The front rails of a step ladder stand in rubber feet, and their thin ends would cut into the sole without something to spread the load. Each rail is a channel, 68 mm deep with 22 mm flanges and 1.3 mm walls, leaning 15° and cut level, and it presses down with 576 N, or twice that when the user stands at one side. The part is moulded into the foot under the rail's end, 7 mm above the floor; the foot's outside is 4 mm beyond the rail's walls on every face, and rubber must cover the part's edges. Left and right feet together take 40,000 a year.

The rail's end covers only about 147 mm², so 576 N would press the rubber at 4 MPa. A flat plate in the same channel shape, 2 mm larger all round, has about 620 mm² and brings this to 0.9 MPa. The 2 mm rim also leaves 2 mm of rubber outside it.

Because the leaning rail is cut level, its footprint is longer than its section. The plate is stretched to match, by 1/cos 15°, to 74.5 x 26 mm.

In 1.2 mm 5052-H32 the rim barely bends: even at twice the load, 1.9 MPa on a 2 mm ledge gives only about 15 MPa. The plate is blanked from strip and tumbled, which takes off burrs that could start a tear in the rubber. It has no bends or raised features, so the same plate turned over fits the other foot.

The part in FreeCAD (millimetres):

```python
"""Front sole plate."""

import FreeCAD as App
import Part
from FreeCAD import Vector
from math import cos, radians

LEAN = 15
RAIL_DEPTH, RAIL_FLANGE = 68, 22
RAIL_WALL = 1.3
PLATE_T = 1.2
PLATE_RIM = 2
PLATE_R = 0.8


def channel(grow=0):
    """Front rail; grown all round, it is the outline of the plate before the stretch for the lean."""
    x0, x1, y0, y1, t = -grow, RAIL_DEPTH + grow, grow, -RAIL_FLANGE - grow, RAIL_WALL + 2 * grow
    return [(x0, y0), (x1, y0), (x1, y1), (x1 - t, y1), (x1 - t, y0 - t),
            (x0 + t, y0 - t), (x0 + t, y1), (x0, y1)]


plate_corners = [Vector(x / cos(radians(LEAN)), y, -PLATE_T / 2) for x, y in channel(PLATE_RIM)]

outline = Part.makePolygon(plate_corners + plate_corners[:1])
plate = Part.Face(outline).extrude(Vector(0, 0, PLATE_T))
upright_edges = [e for e in plate.Edges if e.BoundBox.ZLength > PLATE_T / 2]
plate = plate.makeFillet(PLATE_R, upright_edges)

result = plate
Part.show(result)
```
